- A sprung slide presses a drive wheel onto the floor. Two cams lift it for pushing; this part, one on each side, lets a cam lift the slide.
- Datum: the camshaft's axis, with the wheel on a level floor; mm.
- Slide: steel plate 10 thick, top 19 below the axis, edge face 74 from the vehicle's middle.
- Cam: 8 thick, between 77 and 85 from the middle. Hub radius 13.5; a tip of radius 16 stands 14 off the axis. It turns from 10° below horizontal, pointing rearward, up to 10° past vertical.
- Lift: 6 at the cam's highest point. The cam must be free while the slide moves ±10.
- Room: a fixed plate 43 above the axis; a bearing block from 87 outward.
- Load: 440 N at first touch, 535 N fully lifted.
- 80 a year.

To lift the slide, the cam needs a bar above it, tied down to the plate's edge. A flat hook of 10 mm S235 does this. It is laser-cut and welded to the edge, and overlaps the cam by 7 mm of its width.

The bar's underside lies 24 mm above the axis. The cam's top reaches 30, which gives the 6 mm. The bar is 8 mm high, so with the slide fully up its top is still 1 mm below the fixed plate.

The upright part starts 20 mm in front of the axis, since the tip swings to 18.4 mm there past centre. The bar reaches 22 mm behind the axis and covers the first touch, 11.5 mm behind it. There it bends by 442 N × 31.5 mm = 13.9 N m, or 131 MPa in 10 × 8 mm.

The foot is 46 mm long, for the weld. Corners are rounded by 2 mm.

The part in build123d (millimetres):

```python
"""Release hook: a foot on the slide plate's edge, and a bar over the cam.

x runs rearward from the camshaft's axis; y is the height above the floor, where the axis lies at CAM_Z.
"""

from build123d import *

GEAR_Z = 187
GEAR_H = 25
SLIDE_Z = GEAR_Z + GEAR_H
SLIDE_T = 10
SLIDE_TOP = SLIDE_Z + SLIDE_T
CAM_Z = 241
CAM_TIP = 16
CAM_REACH = 14
RELEASE_LIFT = 6
HOOK_T, HOOK_BAR, HOOK_XS = 10, 8, (-66, -38, -20, 22)
HOOK_Z = CAM_Z + CAM_REACH + CAM_TIP - RELEASE_LIFT


def outline(points, radius=0):
    """A polygon, its corners rounded."""
    with BuildSketch() as sketch:
        Polygon(*(points if sum(a[0] * b[1] - a[1] * b[0] for a, b in zip(points, points[1:] + points[:1])) > 0 else points[::-1]), align=None)
        if radius:
            fillet(sketch.vertices(), radius)
    return sketch.sketch


heel, spine, throat, mouth = HOOK_XS
top = HOOK_Z + HOOK_BAR
with BuildPart() as hook:
    extrude(outline([(heel, SLIDE_Z), (throat, SLIDE_Z), (throat, HOOK_Z), (mouth, HOOK_Z), (mouth, top), (spine, top), (spine, SLIDE_TOP + 14), (heel, SLIDE_TOP + 4)], 2), HOOK_T)

result = hook.part
```
